This piece turns on a robot's round table and carries the shoulder joint. Datum: table top on the turning axis; x forward, y left, z up.

1. Table: ten M12 screws from below on radius 70, five about +x and five about −x, 22° apart; Ø10 dowel at x 70, y 118. A flange Ø80 × 8 stands at the centre, with cables rising through it. A motor 104 square and 175 high stands at x −22, y −118.
2. Shoulder axis: x 215, z 222, along y. Reducer face at y 0: pilot Ø280, flange Ø332, 16 M12 on Ø306. Motor face at y −106: pilot Ø110, four M10 on Ø184. The input gear, Ø45, passes between them through a lip seal 65 × 8, which holds the reducer's grease in.
3. Balancer pivot Ø30 at x −296, z 156, beside a barrel ending at y 18; cap with seven M6 on Ø62; 4.4 kN.
4. Two stop buffers, back to back, 188 from the shoulder axis at y 79, faces at 208.5° and 254.5° (forward is 0°, up 90°), each on a 48 long stack with an M6 screw; 74 kN.
5. Drive peak 7,800 N m; tipping 14,000 N m at the foot in an overrun.
6. 150 a year.

Drum, foot and balancer arm must hold their places to each other under load, so I make them one casting in ductile iron. At 150 a year a pattern pays, and the seats are then milled from five sides: below, both ends of the drum, and square to each stop.

The drum is Ø372 and 183 long. The motor sits in a recess on one side, the reducer in a cored room on the other. Sixteen M12 screws reach through from the motor's side. At 60 kN each they hold 16 × 60 × 0.15 × 0.153 = 22 kN m by friction, against the drive's peak of 7.8 kN m.

The foot reaches 100 mm forward. Tipping about that edge, the five rear screws see 14,000 / (5 × 0.16) = 17,500 N each, well under their preload.

A beam with a strut runs back to the balancer pivot. It is pocketed from both sides to an 8 mm web, and ends in a boss Ø94 and 32 wide. Both stop cups seat on one boss, low beside the drum's mouth. The foot is hollow over the centre, for the cables.

Above the foot the beam has a window for the cables. It ends at x 31, so that a wall of 8 mm, like the web, is left between it and the pocket in the pedestal, which starts at x 39. A window to x 36 would leave only 3 mm. In a casting of this size iron may not fill that, or sets hard and brittle there.

CAD program (build123d, mm):

```python
"""Turret. The origin lies on the turning axis at the floor, 423 below the table's top; J2 is the shoulder."""

import functools
import math
from typing import NamedTuple
from build123d import *

J2_X, J2_Z = 215, 645
J2_ZERO = 19  # the controller's zero lies forward of upright
J2_RANGE = (J2_ZERO - 70, J2_ZERO + 90)
LEAD_IN = 0.5
PITCHES = {3: 0.5, 4: 0.7, 5: 0.8, 6: 1, 8: 1.25, 10: 1.5, 12: 1.75, 16: 2, 20: 2.5}
TAP_DRILLS = {3: 2.5, 4: 3.3, 5: 4.2, 6: 5, 8: 6.8, 10: 8.5, 12: 10.2, 16: 14, 20: 17.5}
CLEARANCES = {3: 3.4, 4: 4.5, 5: 5.5, 6: 6.6, 8: 9, 10: 11, 12: 13.5}
COUNTERBORES = {4: 8, 5: 10, 6: 11, 8: 15, 10: 18, 12: 20}


class Key(NamedTuple):
    """A parallel key, DIN 6885 A, and how deep it sits in its shaft."""
    width: float
    height: float
    length: float
    sunk: float

    def top(self, shaft):
        return shaft / 2 - self.sunk + self.height


LARGE_MOTOR_KEY = Key(8, 7, 40, 4)


class Motor(NamedTuple):
    """A flanged servo motor: lengths run back from the mounting face."""
    frame: float
    flange: float
    body: float
    ribs: float
    fins: tuple
    cap: float
    length: float
    pilot: float
    circle: float
    screw: int
    shaft: float
    shaft_length: float
    key: Key


LARGE_MOTOR = Motor(157, 16, 148, 118, (132, 174), 108, 240, 110, 184, 10, 28, 55, LARGE_MOTOR_KEY)


class Reducer(NamedTuple):
    """A reducer with its own output bearings: lengths run from the case's mounting face toward the output."""
    flange: float
    thick: float
    pilot: float
    rear: float
    nose: float
    front: float
    carrier: float
    out: float
    bore: float
    circle: float
    ratio: float


J2_REDUCER = Reducer(332, 35, 280, 60, 280, 56, 250, 67, 48, 306, 171)
PLATFORM_TOP = 423
SLEEVE_FLANGE = 80
SLEEVE_FLANGE_T = 8
TURRET_FOOT_TOP, PEDESTAL_REAR = 457, 41
DRUM_D, DRUM_RIM_D, DRUM_NEAR, DRUM_FAR, DRUM_FLOOR, DRUM_WALL = 372, 344, -125, 58, -95, -70
J2_MOTOR_Y, J2_SCREW_Y, J2_SEAT_Y = -106, -111, 0
LUG_ANGLE, LUG_W, LUG_H, LUG_L = 17, 28, 22, 30
DOG_W = 28
BUFFER_H = 8
CUP_FLOOR = 4
OVERRUN = 0.5
INPUT_SEAL = (45, 65, 8)
TRUNNION_X, TRUNNION_Z, BALANCER_Y, TRUNNION_D, TRUNNION_HALF, CHEEK_T, CHEEK_R = -296, 579, 140, 30, 122, 32, 47
CHEEK_NEAR = BALANCER_Y - TRUNNION_HALF - 1
HUB_D = 312
HUB_INNER = 63


def on_y(y, x=0, z=0, way=1):
    return Plane((x, y, z), (0, 0, 1), (0, way, 0))


def on_z(z, x=0, y=0, way=1):
    return Plane((x, y, z), (1, 0, 0), (0, 0, way))


def side(y):
    """For sketches in side view, drawn as (x, z)."""
    return Plane.XZ.offset(-y)


def polar(radius, angle):
    return radius * math.cos(math.radians(angle)), radius * math.sin(math.radians(angle))


def circle_of(diameter, count, start=0):
    return [polar(diameter / 2, start + 360 * k / count) for k in range(count)]


def corners(half_u, half_v, u=0, v=0):
    return [(u + a * half_u, v + b * half_v) for a, b in ((1, 1), (-1, 1), (-1, -1), (1, -1))]


def on_rim(radius, angle, y, x=0, z=0):
    """A plane on a cylinder about y that looks outward."""
    u, v = polar(1, angle)
    return Plane((x + radius * u, y, z + radius * v), (0, 1, 0), (u, 0, v))


def broken(points):
    """A closed outline with its chamfers worked in: a third number above zero is the chamfer at that corner."""
    out = []
    for before, point, after in zip([points[-1], *points], points, [*points[1:], points[0]]):
        size = point[2] if len(point) > 2 else 0
        for other in (before, after) if size > 0 else (point,):
            share = size / math.dist(point[:2], other[:2]) if size > 0 else 0
            out.append((point[0] + (other[0] - point[0]) * share, point[1] + (other[1] - point[1]) * share))
    return out


def outline(points, plane):
    """A sketch through corners (u, v); a third number is a chamfer, or a radius if it is below zero."""
    with BuildSketch(plane) as sketch:
        Polygon(*broken(points), align=None)
        for point in points:
            if len(point) > 2 and point[2] < 0:
                fillet(sketch.vertices().sort_by_distance((*point[:2], 0))[0], -point[2])
    return sketch.sketch


def turned(profile, plane=Plane.XY, mode=Mode.ADD):
    """Revolves a profile of (radius, height) about the plane's normal."""
    return revolve(outline(profile, Plane(plane.origin, plane.x_dir, -plane.y_dir)), Axis(plane.origin, plane.z_dir), mode=mode)


def barrel(diameter, start, end, plane=Plane.XY, mode=Mode.ADD, bore=0, edge=0):
    """A cylinder or tube along the plane's normal."""
    return turned([(bore / 2, start), (diameter / 2, start, edge), (diameter / 2, end, edge), (bore / 2, end)], plane, mode)


def slab(points, start, end, mode=Mode.ADD):
    """An outline in side view, extruded from one y to another."""
    return extrude(outline(points, side(start)), end - start, dir=(0, 1, 0), mode=mode)


def block(plane, length, width, height, radius=0, mode=Mode.ADD):
    """A rectangle with round corners that stands on the plane."""
    return extrude(outline([(*p, -radius) for p in corners(length / 2, width / 2)], plane), height, dir=plane.z_dir, mode=mode)


class Seat(NamedTuple):
    """A bored recess that runs in from a face, with a lead-in at its mouth."""
    name: str
    face: Plane
    d: float
    depth: float
    lead_in: float = LEAD_IN

    def profile(self):
        mouth = [(self.d / 2 + self.lead_in, 0), (self.d / 2, -self.lead_in)] if self.lead_in else [(self.d / 2, 0)]
        return [(0, 0), *mouth, (self.d / 2, -self.depth), (0, -self.depth)]


class Holes(NamedTuple):
    """A pattern of like holes that run in from a face. kind: clear, tap, ream or plain; sunk: the counterbore's depth; fine: a fine thread's pitch."""
    name: str
    face: Plane
    spots: list
    kind: str
    size: float
    depth: float
    through: bool = False
    sunk: float = 0
    fine: float = 0

    @property
    def pitch(self):
        return self.fine or PITCHES.get(self.size, 0)

    @property
    def d(self):
        return CLEARANCES[self.size] if self.kind == "clear" else self.size

    @property
    def drill(self):
        return {"tap": self.size - self.fine if self.fine else TAP_DRILLS.get(self.size), "ream": self.size - (0.2 if self.size < 13 else 0.5)}.get(self.kind, self.d)

    @property
    def drill_depth(self):
        return self.depth + {"tap": 3 * self.pitch, "ream": 0.5}.get(self.kind, 0)

    def profile(self):
        mouth = [(COUNTERBORES[self.size] / 2, 0), (COUNTERBORES[self.size] / 2, -self.sunk)] if self.sunk else []
        wall = [(self.d / 2, -self.sunk), (self.d / 2, -self.depth)]
        if self.through or self.kind == "clear":
            return [(0, 0), *mouth, *wall, (0, -self.depth)]
        pilot = [(self.drill / 2, -self.depth), (self.drill / 2, -self.drill_depth)] if self.drill < self.d else []
        return [(0, 0), *mouth, *wall, *pilot, (0, -self.drill_depth - self.drill / 2 / math.tan(math.radians(59)))]

    def places(self, lift=0):
        """Where a screw's head bears in each hole."""
        return [self.face.location * Pos(u, v, lift - self.sunk) for u, v in self.spots]

    def threads(self):
        return [{"male": False, "d": self.size, "pitch": self.pitch, "from": tuple(p.position), "to": tuple((p * Pos(0, 0, -self.depth)).position)} for p in self.places()]


def zero_mark(face):
    """One of two holes, on either side of a joint, that take a two-pin gauge at its zero. They tell the motor's turn; its encoder tells the rest"""
    return Holes("zero mark", face, [(0, 0)], "plain", 3, 3)


def grease_port(face, length, size=8):
    """The thread of a plug, and the way that runs on from it"""
    plug = Holes("grease plug", face, [(0, 0)], "tap", size, size + 3)
    return [Holes("grease way", face, plug.spots, "plain", plug.drill, length, through=True), plug]


def cutter(feature):
    with BuildPart() as tool:
        turned(feature.profile())
    return tool.part


def machine(*features):
    """Cuts seats and holes out of the part that is being built."""
    for feature in features:
        tool = cutter(feature)
        places = feature.places(feature.sunk) if isinstance(feature, Holes) else [feature.face.location]
        add([tool.moved(place) for place in places], clean=False, mode=Mode.SUBTRACT)


TURRET_SPOTS = [polar(70, end + k * 22) for end in (0, 180) for k in range(-2, 3)]
TURRET_DOWEL = [(70, 118)]
flipped = lambda spots: [(u, -v) for u, v in spots]
motor_spots = lambda motor: circle_of(motor.circle, 4, 45)


class Drum(NamedTuple):
    """The shoulder's housing, along y: motor recess, wall and reducer room."""
    x: float
    z: float
    d: float
    rim: float
    near: float
    far: float
    floor: float
    wall: float
    motor_y: float
    screw_y: float
    seat_y: float
    screw: int
    grease: tuple
    drain_angle: float
    reducer: Reducer

    def at(self, y, way=1):
        return on_y(y, self.x, self.z, way)

    def lug_top(self):
        return on_rim(self.d / 2 + LUG_H, LUG_ANGLE, self.far - LUG_L / 2 - 3, self.x, self.z)

    def hollow(self):
        """Sinks the recess with its screw bosses and motor pad, cores the reducer's room and adds the lug."""
        axis, pad = self.at(0), LARGE_MOTOR.frame + 8
        turned([(0, self.near), (self.rim / 2, self.near), (self.rim / 2, self.floor, -3), (0, self.floor)], axis, Mode.SUBTRACT)
        with BuildSketch(self.at(self.screw_y)) as bosses:
            with PolarLocations(self.reducer.circle / 2 + self.screw, 16):
                SlotOverall(4.2 * self.screw, 2.2 * self.screw)
            Circle(self.rim / 2 + 2, mode=Mode.INTERSECT)
        extrude(bosses.sketch, self.floor - self.screw_y + 1)
        with BuildSketch(self.at(self.motor_y)) as seat:
            RectangleRounded(pad, pad, 6)
            Circle(self.reducer.circle / 2 - 1.1 * self.screw - 0.5, mode=Mode.INTERSECT)
        extrude(seat.sketch, self.floor - self.motor_y + 1)
        room, neck, mouth = self.reducer.pilot / 2 + 3, self.reducer.pilot / 2 - 3, self.reducer.flange / 2 + 3
        turned([(0, self.wall), (room, self.wall, -5), (room, self.seat_y - 14), (neck, self.seat_y - 14), (neck, self.seat_y + 3), (mouth, self.seat_y + 3, -1.5), (mouth, self.far), (0, self.far)], axis, Mode.SUBTRACT)
        block(self.lug_top().offset(-LUG_H - 4), LUG_L, LUG_W, LUG_H + 4, 4)

    def motor_seats(self):
        pilot, seal = 6, INPUT_SEAL[2] + 4
        return [
            Seat("motor pilot", self.at(self.motor_y, -1), LARGE_MOTOR.pilot, pilot),
            Seat("lip seal", self.at(self.motor_y + pilot, -1), INPUT_SEAL[1], seal),
            Seat("input gear passage", self.at(self.motor_y + pilot + seal, -1), 52, self.wall - self.motor_y - pilot - seal, 0),
        ]

    def reducer_seats(self):
        return [Seat("reducer face", self.at(self.seat_y + 3), self.reducer.flange + 2, 3, 0), Seat("reducer pilot", self.at(self.seat_y), self.reducer.pilot, 14, 1)]

    def case_holes(self):
        return Holes("reducer screws", self.at(self.screw_y, -1), circle_of(self.reducer.circle, 16), "clear", self.screw, self.seat_y - self.screw_y, sunk=2)

    def motor_holes(self):
        return Holes("motor screws", self.at(self.motor_y, -1), motor_spots(LARGE_MOTOR), "tap", LARGE_MOTOR.screw, 18)

    def drain(self):
        """At the bottom of the reducer's room. Grease goes in at the carrier, on the far side of the discs, and comes out here"""
        return grease_port(on_rim(self.d / 2, self.drain_angle, self.wall + 11, self.x, self.z), (self.d - self.reducer.pilot) / 2 - 2, 10)

    def grease_holes(self):  # the vent and the level plug
        return Holes("grease plugs", self.at(self.floor, -1), [polar(self.grease[0], 90 + k * self.grease[1]) for k in (-1, 1)], "tap", 10, self.wall - self.floor, through=True)

    def features(self):
        return [*self.motor_seats(), *self.reducer_seats(), self.case_holes(), self.motor_holes(), self.grease_holes(), *self.drain()]


class Stop(NamedTuple):
    """The shoulder's end stops: two dogs on the lower arm's hub meet two buffers, each on an aluminium cup, on a boss beside the drum.
    The buffer takes a slow run-in. The cup bears the drive's peak torque, but folds up under an overrun at speed, and is then replaced"""
    drum: Drum
    height: float  # of the hub, on the arm
    inner: float  # the hub's inner face
    hub: float
    buffer: float
    cup_wall: float
    cup_length: float
    ends: tuple  # each: the angle of a dog's face on the arm, how far it turns to its buffer, and the way round that the buffer looks

    @property
    def radius(self):
        return self.drum.reducer.flange / 2 + 6 + self.buffer / 2

    def face(self, angle, way, x, z):
        rim = on_rim(self.radius, angle, self.inner + self.buffer / 2, x, z)
        return Plane(rim.origin, rim.z_dir, rim.y_dir * way)

    def dogs(self):
        half, root = self.buffer / 2, self.hub / 2 - 6 - self.radius
        for angle, _, way in self.ends:
            face = self.face(angle, way, 0, self.height)
            extrude(outline([(root, -way * half), (half, -way * half), (half, way * 0.6 * half, -8), (root, way * (1.5 * half - root))], face), DOG_W, dir=face.z_dir)

    def holes(self):
        return [Holes("buffer", self.face(angle + sweep, way, self.drum.x, self.drum.z).offset(-BUFFER_H - self.cup_length), [(0, 0)], "tap", 6, 14) for angle, sweep, way in self.ends]

    def cup_profile(self):
        outside, inside, hole = self.buffer / 2, self.buffer / 2 - self.cup_wall, CLEARANCES[6] / 2
        return [(hole, 0), (outside, 0, LEAD_IN), (outside, self.cup_length), (inside, self.cup_length, LEAD_IN), (inside, CUP_FLOOR), (hole, CUP_FLOOR)]

    def boss(self):
        """The boss in side view: in along one buffer's seat, round the reducer's mouth and out along the other."""
        half, seats = self.buffer / 2 + 1, [holes.face for holes in self.holes()]
        middle = on_rim(self.radius - half, sum(angle + sweep for angle, sweep, _ in self.ends) / 2, 0, self.drum.x, self.drum.z).origin
        first, second = ([seat.origin + seat.x_dir * reach for reach in (half + 4, -half)] for seat in seats)
        return [(point.X, point.Z) for point in (*first, middle, *reversed(second))]


J2_DRUM = Drum(J2_X, J2_Z, DRUM_D, DRUM_RIM_D, DRUM_NEAR, DRUM_FAR, DRUM_FLOOR, DRUM_WALL, J2_MOTOR_Y, J2_SCREW_Y, J2_SEAT_Y, 12, (116, 33.75), 281.25, J2_REDUCER)
J2_STOP = Stop(J2_DRUM, 0, HUB_INNER, HUB_D, 32, 3.5, 40, ((364, -J2_RANGE[1] - OVERRUN, 1), (157, OVERRUN - J2_RANGE[0], -1)))
J2_MARK_ANGLE = 110
TURRET_MARK = zero_mark(on_rim(DRUM_D / 2, J2_MARK_ANGLE, DRUM_FAR - 8, J2_X, J2_Z))
CAP_SPOTS = circle_of(62, 7, -90)
TURRET_FOOT_SEATS = [Seat("sleeve flange", on_z(PLATFORM_TOP, way=-1), SLEEVE_FLANGE, SLEEVE_FLANGE_T + 0.3)]
TURRET_FOOT_HOLES = Holes("ring screws", on_z(PLATFORM_TOP, way=-1), TURRET_SPOTS, "tap", 12, 23)
TURRET_DOWEL_HOLE = Holes("dowel", on_z(PLATFORM_TOP, way=-1), flipped(TURRET_DOWEL), "ream", 10, 10)
TURRET_CHEEK = on_y(CHEEK_NEAR - CHEEK_T, TRUNNION_X, TRUNNION_Z, -1)
TURRET_TRUNNION_SEAT = Seat("trunnion", TURRET_CHEEK, TRUNNION_D, CHEEK_T)
TURRET_TOOLING_HOLE = Holes("tooling hole", on_y(CHEEK_NEAR - CHEEK_T + 12, -100, TRUNNION_Z, -1), [(0, 0)], "plain", 6.6, CHEEK_T - 24, through=True)
TURRET_CAP_HOLES = Holes("cap screws", TURRET_CHEEK, CAP_SPOTS, "tap", 6, 14)
TURRET_LIFTING_HOLE = Holes("eyebolt", on_rim(DRUM_D / 2, 123.75, DRUM_WALL / 2, J2_X, J2_Z), [(0, 0)], "tap", 16, 28)


@functools.cache
def turret_form():
    near, beam_top, beam_bottom = CHEEK_NEAR - CHEEK_T, TRUNNION_Z + 41, TRUNNION_Z - 42
    with BuildPart() as part:
        barrel(DRUM_D, DRUM_NEAR, DRUM_FAR, J2_DRUM.at(0))
        # pedestal, and the foot that stands on the table
        slab([(PEDESTAL_REAR, PLATFORM_TOP), (58, PLATFORM_TOP), (275, 480), (J2_X, J2_Z), (PEDESTAL_REAR, J2_Z - 40)], DRUM_NEAR, DRUM_FAR)
        fillet([edge for face in part.faces().filter_by(Axis.Y) for edge in face.edges() if edge.center().Z > PLATFORM_TOP], 2)
        extrude(outline([(-90, -62, -20), (PEDESTAL_REAR + 2, -62), (PEDESTAL_REAR + 2, -112), (62, -112), (100, -55, -20), (100, 56), (-90, 62, -20)], on_z(PLATFORM_TOP)), TURRET_FOOT_TOP - PLATFORM_TOP, dir=(0, 0, 1))
        extrude(outline([(PEDESTAL_REAR, 50), (100, 50), (100, 150, -10), (PEDESTAL_REAR, 150, -10)], on_z(PLATFORM_TOP)), 17, dir=(0, 0, 1))
        slab([(PEDESTAL_REAR, PLATFORM_TOP), (100, PLATFORM_TOP), *J2_STOP.boss(), (PEDESTAL_REAR, 480)], DRUM_FAR - 2, 98)
        # the near cheek of the balancer's fork: a beam to the drum and a strut to the foot
        slab([(TRUNNION_X, beam_top), (PEDESTAL_REAR + 10, beam_top), (PEDESTAL_REAR + 10, PLATFORM_TOP), (-160, PLATFORM_TOP), (-185, 480, -60), (-268, beam_bottom), (TRUNNION_X, beam_bottom)], near + 3, CHEEK_NEAR - 3)
        barrel(2 * CHEEK_R, near, CHEEK_NEAR, on_y(0, TRUNNION_X, TRUNNION_Z))
        for y in (near, CHEEK_NEAR - 12):
            slab([(-234, beam_top - 10, -6), (20, beam_top - 10, -6), (20, beam_bottom + 14, -6), (-234, beam_bottom + 14, -6)], y, y + 12, Mode.SUBTRACT)
            slab([(-238, beam_bottom), (-75, beam_bottom, -6), (-75, 468, -6), (-160, 468, -6), (-168, 488)], y, y + 12, Mode.SUBTRACT)
        # the cables' window, which leaves a wall of 8 before the pedestal's pocket
        slab([(-58, TURRET_FOOT_TOP), (31, TURRET_FOOT_TOP), (31, beam_bottom - 4, -25), (-58, beam_bottom - 4, -25)], near, CHEEK_NEAR, Mode.SUBTRACT)
        turned([(0, PLATFORM_TOP), (33, PLATFORM_TOP), (33, PLATFORM_TOP + 16), (48, TURRET_FOOT_TOP + 1), (0, TURRET_FOOT_TOP + 1)], mode=Mode.SUBTRACT)
        turned([(0, DRUM_NEAR), (20, DRUM_NEAR), (19, DRUM_NEAR + 45, -6), (0, DRUM_NEAR + 45)], on_y(0, 82, 464), Mode.SUBTRACT)
        slab([(PEDESTAL_REAR - 2, 468), (165, 468, -5), (108, 494, -20), (62, beam_bottom + 4, -6), (PEDESTAL_REAR - 2, beam_bottom + 4)], DRUM_WALL, 36, Mode.SUBTRACT)
        J2_DRUM.hollow()
    return part.part


with BuildPart() as part:
    add(turret_form())
    machine(*J2_DRUM.features(), *TURRET_FOOT_SEATS, TURRET_TRUNNION_SEAT, TURRET_FOOT_HOLES, TURRET_DOWEL_HOLE, TURRET_CAP_HOLES, TURRET_TOOLING_HOLE, TURRET_LIFTING_HOLE, TURRET_MARK, *J2_STOP.holes())

result = part.part
```
